- Job: protects the lower port side of an underwater drone's hull and is one of the four feet it stands on.
- Datum: centre plane (x = 0), nose (y = 0, aft), floor (z = 0).
- It is bonded to a plastic shell whose surface comes as a file. At y = 150 that surface passes (48.3, 9.6), (61.5, 18.9) and (69, 32.6) in x and z.
- Lamp: axis x = 0, z = 71, front at y = 28, lit opening 67 across. Its beam must stay free. The shell's hole round it is 88 across. A mirrored starboard bumper meets this one at x = 0.
- A shell screw at y = 130, z = 10.5 is driven from port; its head needs a channel of 8.6.
- Up to z = 78 the shell ends at about y = 198, just ahead of a water outlet.
- Load: 21 N standing, 85 N in a knock.
- Sea water, sun, concrete.
- 400 a year.

Concrete and sun call for a tough rubber; chloroprene stands both and sea water, and it bonds to plastic. It is moulded to the hull's shape, because sheet wouldn't lie on a surface that curves both ways.

The skin is 2 mm thick, less 0.1 for the adhesive. Its top edge rings the lamp, up to z = 117.5, runs at about z = 72 to 77 beside it, where walls are hit, and drops to 50 further aft, ending at the outlet.

The foot is a solid fin, 6 mm thick with a round edge. It stands about 20 mm out from the bilge, down to z = 0, and leans outwards for a wider stance. A knock across it bends it at its root: 85 N x 20 mm on some 80 mm of its length (80 x 6² / 6 = 480 mm³) is 3.5 MPa. A tough chloroprene bears 10 MPa or more, so it folds and gives without tearing.

Round the lamp the rubber forms a funnel that widens forwards and leaves the beam free. A channel keeps the shell screw within reach, so the bumper never has to come off.

CAD program (build123d, mm):

```python
"""Port bumper."""

import functools
import math
from build123d import *

LENGTH = 485
LAMP_Z = 71
DRAFT = 1
SEAM_GAP = 0.5
NOSE_RAKE = [(-2, 360), (6, 208)]  # y, z: the slope that the upper nose is cut to
HULL_FIN = [(56, 44, 26, 47, 22), (85, 52, 24, 61, 11), (120, 57, 23, 69, 4), (160, 60, 22, 73, 3), (200, 62, 22, 75, 3)]
LOWER_FIN_T, BUMPER_T, BOND = 6, 2, 0.1
LAMP_HOLE_R = 44
BUMPER_EDGE = [(0, 70), (24, 72), (50, 78), (66, 61), (105, 51), (198, 50)]  # y, z
SHELL_SCREWS = [(136, 333, 22, 30, 1), (130, 10.5, 22, 30, -1), (469, 281, 12, 20, 0)]
POCKET_D = 8.6
POCKET_FLARE = {1: 5, -1: 1}
LAMP_FRONT = 28
HULL_LINES = {
    "past keel": [(-32, 42, 3), (-29, 43, 3), (-26, 45, 3), (-25, 52, 3), (-25, 66, 2), (-25, 100, 1), (-25, 150, 1), (-25, 205, 1),
                  (-25, 255, 1), (-25, 295, 2), (-25, 330, 3), (-25, 375, 5), (-25, 420, 7), (-25, 450, 10), (-25, 462, 12), (-30, 466, 13)],
    "keel": [(-30, 34, 8), (-14, 35, 8), (-2, 37, 7), (4, 45, 5), (8, 62, 4), (8, 100, 3), (8, 150, 3), (8, 205, 3),
             (8, 255, 3), (8, 295, 4), (8, 330, 5), (8, 375, 7), (6, 422, 9), (4, 455, 11), (-6, 470, 15), (-25, 472, 16)],
    "bottom": [(-30, 22, 20), (-8, 23, 20), (14, 25, 18), (28, 36, 14), (38, 58, 10), (46, 98, 7), (53, 150, 6), (56, 205, 6),
               (56, 255, 6), (55, 295, 7), (52, 330, 8), (46, 375, 10), (38, 424, 13), (28, 460, 16), (10, 478, 23), (-20, 481, 25)],
    "bilge": [(-30, 16, 40), (-6, 17, 40), (22, 18, 40), (46, 26, 38), (58, 50, 36), (67, 96, 33), (73, 150, 30), (76, 205, 28),
              (76, 255, 28), (73, 295, 28), (69, 330, 29), (62, 375, 30), (52, 425, 33), (41, 463, 36), (19, 485, 40), (-20, 489, 42)],
    "lower beam": [(-30, 14, 72), (-6, 15, 72), (25, 16, 72), (52, 22, 72), (62, 46, 72), (68, 96, 71), (72, 150, 69), (74, 205, 67),
                   (74, 255, 66), (71, 295, 65), (67, 330, 64), (60, 375, 64), (51, 425, 64), (41, 463, 64), (19, 485, 60), (-20, 489, 60)],
    "lower flank": [(-30, 12, 102), (-6, 13, 102), (26, 14, 102), (54, 20, 102), (62, 45, 102), (66, 96, 102), (69, 150, 102), (70, 205, 102),
                    (67, 255, 102), (56, 292, 102), (45, 325, 100), (38, 372, 96), (31, 422, 92), (24, 458, 87), (10, 477, 75), (-20, 480, 74)],
    "pod ridge": [(-30, 10, 128), (-6, 11, 128), (26, 12, 128), (54, 18, 128), (62, 45, 127), (66, 96, 126), (68, 150, 125), (68, 205, 124),
                  (62, 255, 123), (38, 291, 121), (10, 312, 117), (2, 365, 106), (0, 418, 100), (-3, 450, 96), (-12, 466, 88), (-28, 470, 86)],
    "lower waist": [(-30, 10, 156), (-6, 11, 156), (26, 12, 156), (54, 18, 156), (62, 45, 155), (66, 96, 153), (67, 150, 151), (66, 205, 149),
                    (57, 255, 147), (36, 292, 145), (2, 308, 143), (-35, 325, 138), (-45, 390, 130), (-45, 430, 128), (-45, 450, 126), (-45, 460, 126)],
    "upper waist": [(-30, 10, 185), (-6, 10, 185), (26, 12, 185), (54, 18, 186), (62, 45, 188), (66, 96, 191), (67, 150, 193), (66, 205, 195),
                    (57, 255, 197), (36, 292, 199), (2, 308, 201), (-35, 325, 206), (-45, 390, 212), (-45, 430, 216), (-45, 450, 220), (-45, 460, 222)],
    "chin": [(-16, -6, 212), (0, 8, 208), (28, 11, 204), (55, 18, 205), (62, 45, 210), (66, 96, 215), (68, 150, 219), (68, 205, 221),
             (60, 255, 222), (38, 292, 223), (8, 314, 225), (2, 368, 229), (0, 420, 236), (-2, 452, 243), (-10, 466, 250), (-28, 470, 252)],
    "tail bottom": [(26, -10, 219), (30, 6, 213), (42, 12, 215), (57, 22, 220), (62, 48, 226), (66, 96, 231), (69, 150, 234), (71, 205, 235),
                    (69, 255, 235), (59, 295, 233), (48, 330, 233), (39, 375, 236), (30, 424, 243), (20, 460, 253), (4, 478, 263), (-22, 481, 266)],
    "upper flank": [(50, -10, 238), (52, 5, 236), (55, 14, 235), (59, 26, 238), (62, 50, 245), (67, 96, 251), (71, 150, 255), (73, 205, 256),
                    (72, 255, 256), (69, 295, 256), (64, 330, 256), (56, 375, 258), (43, 425, 263), (29, 464, 271), (9, 484, 280), (-20, 488, 282)],
    "upper beam": [(60, -10, 266), (61, 3, 266), (61, 14, 266), (61, 28, 268), (63, 52, 274), (67, 96, 280), (71, 150, 284), (74, 205, 286),
                   (73, 255, 286), (70, 295, 286), (65, 330, 286), (57, 375, 287), (44, 425, 289), (30, 465, 292), (10, 487, 295), (-20, 491, 296)],
    "shoulder": [(51, -10, 294), (53, 1, 296), (55, 14, 299), (57, 28, 302), (61, 52, 306), (66, 96, 310), (70, 150, 312), (72, 205, 313),
                 (71, 255, 313), (67, 295, 313), (62, 330, 313), (54, 375, 313), (41, 425, 312), (27, 462, 311), (8, 479, 310), (-20, 483, 310)],
    "deck edge": [(28, -10, 316), (30, 0, 319), (35, 14, 323), (41, 28, 327), (46, 52, 332), (51, 96, 337), (54, 150, 340), (56, 205, 341),
                  (54, 255, 341), (50, 295, 341), (44, 330, 341), (36, 375, 339), (25, 420, 336), (14, 450, 331), (0, 461, 327), (-22, 464, 326)],
    "roof": [(0, -10, 324), (0, 0, 327), (2, 14, 332), (5, 28, 339), (10, 52, 349), (14, 96, 360), (16, 150, 366), (16, 205, 368),
             (16, 255, 368), (14, 295, 368), (10, 330, 366), (6, 372, 362), (0, 410, 356), (-8, 432, 349), (-16, 440, 345), (-28, 443, 343)],
    "past roof": [(-28, -10, 316), (-30, 0, 319), (-30, 14, 327), (-30, 28, 338), (-28, 52, 353), (-25, 96, 368), (-25, 150, 376), (-25, 205, 380),
                  (-25, 255, 380), (-25, 295, 380), (-25, 330, 378), (-25, 368, 374), (-27, 400, 368), (-30, 418, 362), (-33, 425, 358), (-38, 428, 356)],
}
DECK_CROWN = [(-30, 319), (20, 330), (80, 337), (150, 341), (230, 342), (310, 341), (390, 337), (450, 329), (500, 319)]  # y, z on the centre plane
DECK_CAMBER = [(-12, 0), (8, 0), (30, 3), (55, 9), (80, 19)]  # x, fall below the crown


def side_plane(x):
    """Sketches lie in (y, z) and grow to port."""
    return Plane.YZ.offset(x)


def frame_plane(y):
    """Sketches lie in (x, z) and grow forward."""
    return Plane.XZ.offset(-y)


def lean(depth, angle=DRAFT):
    return depth * math.tan(math.radians(angle))


def outline(points, plane=Plane.XY, radius=0):
    """A closed sketch through points; a point with a third number has a corner of that radius."""
    with BuildSketch(plane) as sketch:
        with BuildLine():
            Polyline([p[:2] for p in points], close=True)
        make_face()
        for p in points:
            if r := p[2] if len(p) > 2 else radius:
                fillet(sketch.vertices().sort_by_distance((*p[:2], 0))[0], r)
    return sketch.sketch


def pin(start, way, length, d, draft=0.5):
    """A boss or core pin, d across at its start, that narrows along way (or widens, with a negative draft)."""
    return Solid.make_cone(d / 2, d / 2 - lean(length, draft), length, Plane(start, z_dir=way))


def bore(start, way, length, d):
    return Solid.make_cylinder(d / 2, length, Plane(start, z_dir=way))


def faired(points, steps=4):
    """Points and tangents along the cubic B-spline of a control polygon."""
    past = lambda a, b: tuple(2 * u - v for u, v in zip(a, b))
    p, out = [past(points[0], points[1]), *points, past(points[-1], points[-2])], []
    for k in range((len(points) - 1) * steps + 1):
        i = min(k // steps, len(points) - 2)
        t = k / steps - i
        span = list(zip(*p[i:i + 4]))
        point = [(a * (1 - t) ** 3 + b * (3 * t ** 3 - 6 * t * t + 4) + c * (3 * t * (1 + t - t * t) + 1) + d * t ** 3) / 6 for a, b, c, d in span]
        tangent = [(b - a) * (1 - t) ** 2 + (c - b) * (1 + 2 * t - 2 * t * t) + (d - c) * t * t for a, b, c, d in span]
        out.append((point, tangent))
    return out


def net(lines):
    """Points and normals of the surface that a set of lines spans."""
    return [[(Vector(p), Vector(along).cross(Vector(across)).normalized())
             for (p, across), (along, _) in zip(faired([s[0] for s in station]), faired([s[1] for s in station]))]
            for station in zip(*map(faired, lines))]


def skin(points, offset):
    return Face.make_surface_from_array_of_points([[p + n * offset for p, n in row] for row in points], tol=0.03, min_deg=3)


def trimmed(solid, face, inside):
    """The part of a solid that lies on the same side of a face as the point inside."""
    return next(s for s in solid.split(face, keep=Keep.ALL) if s.is_inside(inside))


@functools.cache
def hull_net():
    return net(HULL_LINES.values())


@functools.cache
def deck(offset):
    return skin(net([[(x, y, z - fall) for y, z in DECK_CROWN] for x, fall in DECK_CAMBER[::-1]]), offset)


@functools.cache
def hull(offset=0):
    """The port half of the fairing as one solid, grown by offset."""
    foot = NOSE_RAKE[1][0]
    corners = [*NOSE_RAKE, (foot, -5), (LENGTH + 10, -5), (LENGTH + 10, NOSE_RAKE[0][1])]
    stock = Solid.extrude(Face(Wire.make_polygon([(0, y, z) for y, z in corners])), (79, 0, 0))
    return trimmed(trimmed(stock, deck(offset), (20, 200, 200)), skin(hull_net(), offset), (20, 200, 200))


def fin(rows, thickness):
    """A blade with a round edge, lofted from bow to stern along the hull."""
    with BuildPart() as blade:
        for y, x0, z0, x1, z1 in rows:
            along = Vector(x1 - x0, z1 - z0).normalized() * (thickness / 2)
            across, root, tip = Vector(-along.Y, along.X), Vector(x0, z0), Vector(x1, z1)
            with BuildSketch(frame_plane(y)):
                with BuildLine():
                    Polyline(tip + across, root + across, root - across, tip - across)
                    ThreePointArc(tip - across, tip + along, tip + across)
                make_face()
        loft()
    return blade.part


def screw_pocket(y, z, seat, way, grow=0):
    """The channel that a shell screw is driven through."""
    with BuildPart() as pocket:
        with BuildSketch(side_plane(seat - grow)), Locations((y, z)):
            Circle(POCKET_D / 2 + grow)
            if way:
                half = POCKET_D / 2 + grow
                mouth = half + POCKET_FLARE[way]
                Polygon((-half * way, 0), (half * way, 0), (mouth * way, 14 * way), (-mouth * way, 14 * way), align=None)
        extrude(amount=45, taper=0 if way > 0 else -DRAFT)
    return pocket.part


def below(edge, floor=-8, span=(-1, 90)):
    """All that lies under an edge (y, z) of the side view."""
    with BuildPart() as region:
        extrude(outline([*edge, (edge[-1][0], floor), (edge[0][0], floor)], side_plane(span[0])), amount=span[1] - span[0], dir=(1, 0, 0))
    return region.part


def lamp_funnel(grow=0):
    return pin((0, LAMP_FRONT - SEAM_GAP + (0 if grow else 0.1), LAMP_Z), (0, -1, 0), 21, 2 * (35.5 + grow), -17)


@functools.cache
def make_port_bumper():
    edge = [BUMPER_EDGE[0], *[(y, z, 14) for y, z in BUMPER_EDGE[1:-1]], BUMPER_EDGE[-1]]
    with BuildPart() as bumper:
        add(hull(BUMPER_T))
        add(fin(HULL_FIN, LOWER_FIN_T))
        add(below(edge) + bore((0, 0, LAMP_Z), (0, 1, 0), 30, 2 * LAMP_HOLE_R + 5), mode=Mode.INTERSECT)
        add(hull(BOND) - lamp_funnel(2.4), mode=Mode.SUBTRACT)
        add(lamp_funnel(), mode=Mode.SUBTRACT)
        y, z, seat, _, way = SHELL_SCREWS[1]
        add(screw_pocket(y, z, seat, way), mode=Mode.SUBTRACT)
        add(bore((seat + 40, y, z), (1, 0, 0), 20, POCKET_D), mode=Mode.SUBTRACT)
    return bumper.part


result = make_port_bumper()
```
